- Closes the back of a rack chiller, holds its connections and lets hot air out.
- Millimetres from the middle of the case's lower rear edge, as (x, z), seen from the front.
- Cover's inside: 427.6 x 174.8. Base floor's top: z 1.2; its side walls reach z 25.
- It slides in from behind, its ports entering hoses, past upright M4 studs 13 forward at x -183/-49/202.
- A cover screw, M4, enters each side 35 forward, z 166.5.
- Water ports: Ø16 with two flats 14.5 apart, at (-67/-97/-164, 20). M16x1.5 nuts inside, drawn up to 32 N m, clamp them to the panel. Customers tighten pipe fittings into them, at about 15 N m.
- Mains inlet 27.5x31.5 at (173, 131), M3 screws 40 apart.
- D-sub 9 at (-27, 126) and 15 at (-27, 146), fitted from inside.
- M4 studs: earth (148/184, 160), flow switch bracket (-122, 73/91).
- Drain spout Ø9 at (-200, 6.3).
- Fins end at x -4 to 188, z 2 to 74, and blow 3 m³/min; the supply blows out above z 112.
- Yearly need: 2,000.

Sheet suits a wall full of holes: galvanised steel DX51D, 1.2 mm, turret punched and bent four times. The zinc needs no paint, so the earth studs sit on bare metal.

- **Sill:** an 18 mm flange lies on the base's floor. Its three 5 mm slots are open toward the front, so the panel slides straight in past the upright studs while the ports enter their hoses.
- **Port holes:** 16.3 mm circles with flats 14.7 mm apart. The flats hold a port while its nut is drawn up. They can't hold it against a fitting: 15 N m on corners 3.4 mm either side of the middle presses 15,000 / 6.8 = 2,200 N on a 1.2 mm edge, which yields. The nut's grip does that: at 32 N m it holds about twice a fitting's torque.
- **Spout:** the lower corner is cut away, 2 mm clear of it, so the panel can pass.
- **Hot air:** 36 slots of 26 x 8 mm in two rows across the fins open 36 x 194 = 7,000 mm²; 0.05 m³/s leaves at about 7 m/s. Nineteen slots 4 mm wide serve the supply.
- **Sides:** 43 mm returns hold the cover's nuts. They start at z 27, 2 mm above the base's walls.

The part in build123d (millimetres):

```python
"""Rear panel. The origin is the middle of the case's lower front edge; the brief's datum, the rear edge, lies at y 300."""

from build123d import *

WIDTH, DEPTH, HEIGHT = 430, 300, 176
T, BEND_R = 1.2, 1.2  # sheet and inside radius
SETBACK = 1.5 * T + BEND_R  # from an outside corner to the end of its relief
SIDE, ROOF = WIDTH / 2 - T, HEIGHT - T  # inside of the cover
RETURN, LIP, REAR_LIP, SILL = 43, 12, 7, 18  # side, top and bottom flanges of the panels
BASE_SIDE_H = 25
CLINCH_EDGE = 7
M4_WIDE = 5
CLINCH_D = {3: 4.2, 4: 5.4}
SLOT, SLOT_ROW = (26, 4), 30
GRILLE_X = -8.5
GRILLE_SPAN = 200
GRILLE_COLUMNS = 29
PANEL_X = -64
TANK_X = -164
TANK_SIDES = (-31, 50)
TANK_Z = (9, 166)
STRAP_Y = 105
STRAP_FOOT = 15.5
STRAP_GROOVE = 1.5
PORT_X, PORT_Z = (-67, -97, TANK_X), 20  # out, in, drain
PORT_D = 16
PORT_FLATS = 14.5
FLOW_Z = 82
FLOW_BACK = 13
TRAY_WALL = 2
SPOUT_X, SPOUT_D, SPOUT_BORE = -200, 9, 6
SPOUT_Z = T + TRAY_WALL + SPOUT_BORE / 2 + 0.1
CORE_X = 92
DUCT_Y = 68
EXHAUST, EXHAUST_Z, EXHAUST_PITCH, EXHAUST_COLUMNS = (26, 8), 40, 11, 18
FAN_BOLTS = 71.5
FAN_PITCH = 90
FAN_Z = 44
BRACKET_X = (172, 210)
SPLASH_TOP = ROOF - T - BEND_R
INLET_X, INLET_Z, INLET_HOLE, INLET_BOLTS, EARTH_X, EARTH_Z = 173, 131, (28, 32), 40, (184, 148), 160  # IEC 60320 C14
DSUB_X, DSUBS = -27, {9: (126, 16.9, 25), 15: (146, 25.2, 33.3)}  # IEC 60807-3, by pins: height, shell, screw centres
DSUB_ROOM, DSUB_HIGH, DSUB_SLOT = 3.6, 11.4, 3.2  # its cut-out for mounting from behind, which passes the plug's shell
RIGHT = (1, 0, 0)
BACK = (0, 1, 0)
FRONT = (0, -1, 0)
UP = (0, 0, 1)
DOWN = (0, 0, -1)
CUT = Mode.SUBTRACT


def seat(way, x, y, z):
    """A place whose z axis points the given way."""
    return Plane((x, y, z), x_dir=BACK if way[0] else RIGHT, z_dir=way).location


def grid(place, dx, dy, nx=2, ny=2):
    return [place * Pos((i - (nx - 1) / 2) * dx, (j - (ny - 1) / 2) * dy) for i in range(nx) for j in range(ny)]


def lifted(places, z):
    return [place * Pos(0, 0, z) for place in places]


def behind(places, deep):
    return [place * Rot(180, 0, 0) for place in lifted(places, -deep)]


def both_sides(*spots):
    return [seat((s, 0, 0), s * WIDTH / 2, y, z) for s in (1, -1) for y, z in spots]


FANS = grid(seat(FRONT, CORE_X, DUCT_Y - T, FAN_Z), FAN_PITCH, 0, ny=1)
INLET_AT, EARTH_STUDS = seat(BACK, INLET_X, DEPTH, INLET_Z), [seat(FRONT, x, DEPTH, EARTH_Z) for x in EARTH_X]
DSUB_AT = {pins: seat(BACK, DSUB_X, DEPTH - T, z) for pins, (z, _, _) in DSUBS.items()}
PORTS = [seat(FRONT, x, DEPTH, PORT_Z) for x in PORT_X]
STRAP_X = (TANK_X + TANK_SIDES[0] + STRAP_GROOVE, TANK_X + TANK_SIDES[1] - STRAP_GROOVE)  # inside of its legs
FOOT_SCREWS = [seat(FRONT, x, 0, 16) for x in (-190, 0, 190)]
HEAD_SCREWS = [seat(FRONT, PANEL_X, 0, SPLASH_TOP - CLINCH_EDGE), seat(FRONT, BRACKET_X[1] - CLINCH_EDGE, 0, 165)]
COVER_Y, COVER_Z = 35, (17, 166.5)
COVER_FRONT = both_sides(*[(COVER_Y, z) for z in COVER_Z])
COVER_BASE, COVER_REAR = (both_sides((DEPTH - COVER_Y, z)) for z in COVER_Z)
COVER_SHELF = [seat(RIGHT, WIDTH / 2, 162, 120.5)]
EAR_SCREWS = both_sides(*[(16, HEIGHT / 2 + z) for z in (-48, 0, 48)])
FAN_SCREWS, FAN_STUDS = ([p for at in FANS for p in grid(at * Pos(0, s * FAN_BOLTS / 2), FAN_BOLTS, 0, ny=1)] for s in (1, -1))
INLET_SCREWS = grid(INLET_AT, INLET_BOLTS, 0, ny=1)
FLOW_STUDS = grid(seat(FRONT, PORT_X[1] - FLOW_BACK - 12, DEPTH, FLOW_Z), 0, 18, nx=1)
REAR_STUDS = [Pos(x, DEPTH - 13) for x in (-183, -49, 202)]
STRAP_SCREW = Pos(STRAP_X[1] + STRAP_FOOT - CLINCH_EDGE, STRAP_Y - 5, TANK_Z[1] + T)
CLINCH_NUTS = {"Base": behind(FOOT_SCREWS + COVER_BASE, 2 * T), "Front panel": behind(COVER_FRONT + EAR_SCREWS, 2 * T),
               "Rear panel": behind(COVER_REAR, 2 * T), "Shelf": behind(HEAD_SCREWS + COVER_SHELF, 2 * T),
               "Duct": behind(FAN_SCREWS, 2 * T), "Strap post": behind([STRAP_SCREW], 2 * T)}


def block(xs, ys, zs, mode=Mode.ADD):
    with Locations((min(xs), min(ys), min(zs))):
        Box(*(max(v) - min(v) for v in (xs, ys, zs)), align=Align.MIN, mode=mode)


def rod(d, z0, z1, at=(Pos(),), mode=Mode.ADD):
    with Locations(*lifted(at, (z0 + z1) / 2)):
        Cylinder(d / 2, z1 - z0, mode=mode)


def pad(size, z0, z1, at=(Pos(),), r=0, grow=0, taper=0, mode=Mode.ADD):
    """A rectangle with corners of radius r, extruded from z0 to z1."""
    with BuildSketch(*lifted(at, z0)) as sketch:
        w, h = size[0] + grow, size[1] + grow
        RectangleRounded(w, h, r) if r else Rectangle(w, h)
    extrude(sketch.sketch, z1 - z0, taper=taper, mode=mode)


def slots(size, z0, z1, at, mode=CUT):
    with BuildSketch(*lifted(at, z0)) as sketch:
        SlotOverall(*size)
    extrude(sketch.sketch, z1 - z0, mode=mode)


def flange(start, end, back, rise, height, t=T):
    """A right-angle bend and its leg. start to end is the outside corner; the parent sheet lies toward back."""
    start, end, back, rise = (Vector(v) for v in (start, end, back, rise))
    with BuildSketch(Plane(start, x_dir=back, z_dir=back.cross(rise))) as section:
        root = 1.5 * t + BEND_R
        Polygon((0, 0), (root, 0), (root, t), (t, t), (t, height), (0, height), align=None)
        fillet(section.vertices().sort_by_distance((t, t))[0], BEND_R)
        fillet(section.vertices().sort_by_distance((0, 0))[0], BEND_R + t)
    extrude(section.sketch, (end - start).length, dir=(end - start).normalized())


def pierce(places, d):
    rod(d, -4, 4, places, CUT)


def vents(y, columns, heights):
    pitch = GRILLE_SPAN / (GRILLE_COLUMNS - 1)
    slots(SLOT, -T, T, [seat(FRONT, GRILLE_X + i * pitch, y, z) * Rot(0, 0, 90) for i in columns for z in heights])


edge, top, spout = SIDE - SETBACK, ROOF - SETBACK, SPOUT_D / 2 + 2
with BuildPart() as panel:
    block((-edge, edge), (DEPTH - T, DEPTH), (T + SETBACK, top))
    flange((-edge, DEPTH, ROOF), (edge, DEPTH, ROOF), DOWN, FRONT, REAR_LIP)
    flange((SPOUT_X + spout, DEPTH, T), (edge, DEPTH, T), UP, FRONT, SILL)
    block((-edge, SPOUT_X + spout), (DEPTH - T, DEPTH), (0, SPOUT_Z + spout), CUT)
    # open slots: the panel slides home from behind, its barbs into their hoses
    pad((M4_WIDE, SILL), T, 2 * T, [p * Pos(0, (M4_WIDE - SILL) / 2) for p in REAR_STUDS], mode=CUT)
    for s in (1, -1):
        flange((s * SIDE, DEPTH, BASE_SIDE_H + 2), (s * SIDE, DEPTH, top), (-s, 0, 0), FRONT, RETURN)
        block((s * SIDE, s * (SIDE - T)), (DEPTH - 2 * LIP, DEPTH - RETURN), (top, ROOF - BEND_R))
    pierce(CLINCH_NUTS["Rear panel"], CLINCH_D[4])
    pierce(INLET_SCREWS, CLINCH_D[3])
    pierce(EARTH_STUDS + FLOW_STUDS, 4)
    pad(INLET_HOLE, -T, 0, [INLET_AT], mode=CUT)
    for pins, (_, shell, screws) in DSUBS.items():
        pad((shell + DSUB_ROOM, DSUB_HIGH), 0, T, [DSUB_AT[pins]], 2.5, mode=CUT)
        slots((screws + DSUB_SLOT + 0.2, DSUB_SLOT), 0, T, [DSUB_AT[pins]])
    with BuildSketch(*PORTS):  # the flats hold each port while its nut is drawn up
        Circle(PORT_D / 2 + 0.15)
        Rectangle(2 * PORT_D, PORT_FLATS + 0.2, mode=Mode.INTERSECT)
    extrude(amount=T, mode=CUT)
    slots(EXHAUST, 0, T, grid(seat(FRONT, CORE_X, DEPTH, EXHAUST_Z) * Rot(0, 0, 90), SLOT_ROW, EXHAUST_PITCH, 2, EXHAUST_COLUMNS))
    vents(DEPTH, range(2, 21), [INLET_Z])

result = panel.part
```
